- Job: one of the leaning posts that join the deck structure of a one-person electric multirotor to its overhead rotor frame. This one also holds a shoulder belt.
- Datum: where its axis crosses the lower beam's axis. It leans 30° from upright; distances run up its axis.
- Foot: between two plates 25 mm apart, M5 bolts at 112 and 150. Inside 58 the space belongs to the beam's wires.
- Head: between two plates 25 mm apart, M5 bolts at 1204, 1262, 1393 and 1442. A level beam underside crosses the axis at 1463.
- Belt arms: plates on both sides, M5 bolts at 500 and 532.
- Eight 3.6 mm wires come in at the foot and leave on the inner, upward face between the bolts at 1262 and 1393. In one of the two posts a 2.5 mm lead of the stop button goes with them.
- Load: 1,030 N toward the pilot, 185 mm off the axis, slanting 8° down the post. Tilted landings also bend the foot.
- Indoors; 2 a year.

The plates at both ends are 25 mm apart, so I take 25 × 25 mm box tube. For two a year it is sawn and drilled in a jig, then anodised.

The belt load sits 366 mm from the upper foot bolt and 688 mm from the first head bolt. Taken as simply supported, the bending is 1,030 × 366 × 688/1,054 = 246 N m; the slant adds about 9. With a 3 mm wall the drilled section has a modulus of about 1,705 mm³, so it sees 150 MPa. 6061-T6 yields at 240. A tilted landing may come near that at the foot, and is to be tested.

Each cross hole is 9.1 mm, for a bonded 9 mm sleeve that keeps the bolt from crushing the walls. Inside, 5 mm stays free on either side of a sleeve, enough for a row of four wires. The stop lead fits beside one row: 4 × 3.6 + 2.5 = 16.9 mm, of 19 mm inside. The wires leave by two 16 mm holes at 1296 and 1322, four through each, and the stop lead by the one at 1296. The foot is cut square at 58; the head is cut at 30° to lie level under the beam.

The model, in CadQuery:

```python
"""Rear strut. It lies along x, which runs up the post from the datum; its inner, upward face looks toward +z."""

from math import cos, radians, tan
import cadquery as cq


def cosd(angle):
    return cos(radians(angle))


def tand(angle):
    return tan(radians(angle))


TOP_Z, LOW_Z = 1858, 556  # centre lines of the top and the lower beams
BEAM_W, BEAM_H = 25, 70
STRUT_H = 25
STRUT_WALL = 3
SIDE, HALF = BEAM_W / 2, BEAM_H / 2
SLEEVE_HOLE = 9.1
EXIT_HOLE = 16
STRUT_LEAN = 30
STRUT_FROM, STRUT_TO = 58, (TOP_Z - HALF - LOW_Z) / cosd(STRUT_LEAN)
STRUT_FOOT_BOLTS, STRUT_HEAD_BOLTS = [112, 150], [1204, 1262, 1393, 1442]
STRUT_EXITS = [1296, 1322]  # four wires leave by each hole, between the head's plates; in one post the stop lead also leaves by the first
HARNESS_AT = 516
HARNESS_BOLT = 16

STRUT_BOLTS = [(x, 0) for x in STRUT_FOOT_BOLTS + STRUT_HEAD_BOLTS]
HARNESS_BOLTS = [(HARNESS_AT + s * HARNESS_BOLT, 0) for s in (-1, 1)]

top = STRUT_H / 2
bevel = top * tand(STRUT_LEAN)

bore = (
    cq.Workplane("YZ")
    .rect(BEAM_W - 2 * STRUT_WALL, STRUT_H - 2 * STRUT_WALL)
    .extrude(STRUT_TO + STRUT_H)
)

tube = (
    cq.Workplane("XZ")
    .polyline([
        (STRUT_FROM, -top),
        (STRUT_TO + bevel, -top),
        (STRUT_TO - bevel, top),
        (STRUT_FROM, top),
    ])
    .close()
    .extrude(SIDE, both=True)
    .cut(bore)
)

# bolt holes, across both side walls
tube = (
    tube.copyWorkplane(cq.Workplane("XZ", origin=(0, -SIDE, 0)))
    .pushPoints(STRUT_BOLTS + HARNESS_BOLTS)
    .hole(SLEEVE_HOLE, BEAM_W + 4)
)

# wire exits, through the upper wall only
tube = (
    tube.copyWorkplane(cq.Workplane("XY", origin=(0, 0, top)))
    .pushPoints([(x, 0) for x in STRUT_EXITS])
    .hole(EXIT_HOLE, 9)
)

result = tube
```
